A hospital robot's drive wheel and its suspension rise through an opening in the 6 mm steel chassis plate; this part shuts that opening off from the electrics above, against floor water and dirt. Take z = 0 at the plate's top, x = 0 at the wheel's axle and y from the robot's centreline: the opening is x ±72 for y 65 to 108 and x ±85 for y 108 to 168, the tyre (y 119 to 164) rises to z 54, the fixed suspension tower (x ±67, y 67 to 105) ends in screw heads at z 69, and four M6 threads come through the plate at x ±84, y 76 and 96. Outside it, a battery tray stands at y 60, a strap at x 95 and the shell's hem at y 171; it carries no load, and 1,000 are needed a year.

The job is a tight lid over moving parts, with only a few millimetres between what is inside and what is outside. I fold it from 1.5 mm DC01 as a five-sided box, open below, and weld it to the chassis, so that no screws or gasket can leak.

Outside it measures 184 x 106 x 74 mm. The roof's inner face is at 72.5, which clears the tower's screw heads by 3.5 and the raised tyre by 18.5. The walls stand at y 63.5 and 169.5, leaving 3.5 to the battery tray and 1.5 to the hem. A weld bead of 2 along the outer wall's foot would foul the hem, so there it must be ground back to 1. The ends at x ±92 take in the M6 threads and stay 3 short of the strap.

The two long walls run the full length, and the ends fit between them to close the corners. At their bend the ends are 100 wide; if they went down at that width, they would stop 1.5 short of the long walls, and each of the four corners would have an open slot 71 high. Below the bend they therefore grow by 1.3 at each edge, to 102.6 wide. The 0.2 that is left, and the 3 mm notch above it where the bends meet, are welded tight. The box is symmetrical about the axle, so one part serves both sides when turned half round.

The model, in build123d:

```python
"""Wheel house."""

from build123d import *

SKIN = 1.5  # sheet thickness
WHEEL_BAY, CARRIER_BAY = (85, 108, 168), (72, 65)  # half length, then y
HOUSE_HALF, HOUSE_H = 92, 74  # the wheel houses shut the bays off from the electrics
WELD_GAP = 0.2  # from the ends to the long walls


def block(x, y, z, mode=Mode.ADD):
    """A box between the limits x, y and z."""
    with Locations((sum(x) / 2, sum(y) / 2, sum(z) / 2)):
        Box(abs(x[1] - x[0]), abs(y[1] - y[0]), abs(z[1] - z[0]), mode=mode)


def outline(plane, points):
    """A polygon; a third number rounds that corner."""
    with BuildSketch(plane) as sketch:
        Polygon(*[p[:2] for p in points], align=None)
        for x, y, radius in [p for p in points if len(p) > 2]:
            fillet(sketch.vertices().sort_by_distance((x, y, 0))[0], radius)
    return sketch.sketch


def folded(plane, points, t, r=None):
    """The section of a sheet bent at each point of a path, with the metal on the path's left."""
    r = r or t
    path = [Vector(*p) for p in points]
    ways = [(b - a).normalized() for a, b in zip(path, path[1:])]
    near, far = [], []
    for p, a, b in zip(path, ways[:1] + ways, ways + ways[-1:]):
        q = p + Vector(-a.Y - b.Y, a.X + b.X) * (t / (1 + a.dot(b)))
        turn = a.cross(b).Z
        radii = [(), ()] if abs(turn) < 1e-9 else [(r + t,), (r,)] if turn > 0 else [(r,), (r + t,)]
        near.append((p.X, p.Y, *radii[0]))
        far.append((q.X, q.Y, *radii[1]))
    return outline(plane, near + far[::-1])


def span(section, way, start, end, mode=Mode.ADD):
    """Extrudes a section that is drawn through the origin, from start to end along an axis."""
    extrude(Pos(way.direction * start) * section, amount=end - start, dir=way.direction, mode=mode)


bend, y0, y1 = 2 * SKIN, CARRIER_BAY[1] - SKIN, WHEEL_BAY[2] + SKIN
with BuildPart() as house:
    span(folded(Plane.XZ, [(HOUSE_HALF, 0), (HOUSE_HALF, HOUSE_H), (-HOUSE_HALF, HOUSE_H), (-HOUSE_HALF, 0)], SKIN), Axis.Y, y0 + bend, y1 - bend)
    span(folded(Plane.YZ, [(y1, 0), (y1, HOUSE_H), (y0, HOUSE_H), (y0, 0)], SKIN), Axis.X, bend - HOUSE_HALF, HOUSE_HALF - bend)
    for wall in ((y0, y0 + SKIN), (y1 - SKIN, y1)):  # the long walls run the full length
        block((-HOUSE_HALF, HOUSE_HALF), wall, (0, HOUSE_H - bend))
    for end in ((-HOUSE_HALF, SKIN - HOUSE_HALF), (HOUSE_HALF - SKIN, HOUSE_HALF)):  # below the bend the ends widen to close the corners
        block(end, (y0 + SKIN + WELD_GAP, y1 - SKIN - WELD_GAP), (0, HOUSE_H - bend))

result = house.part
```
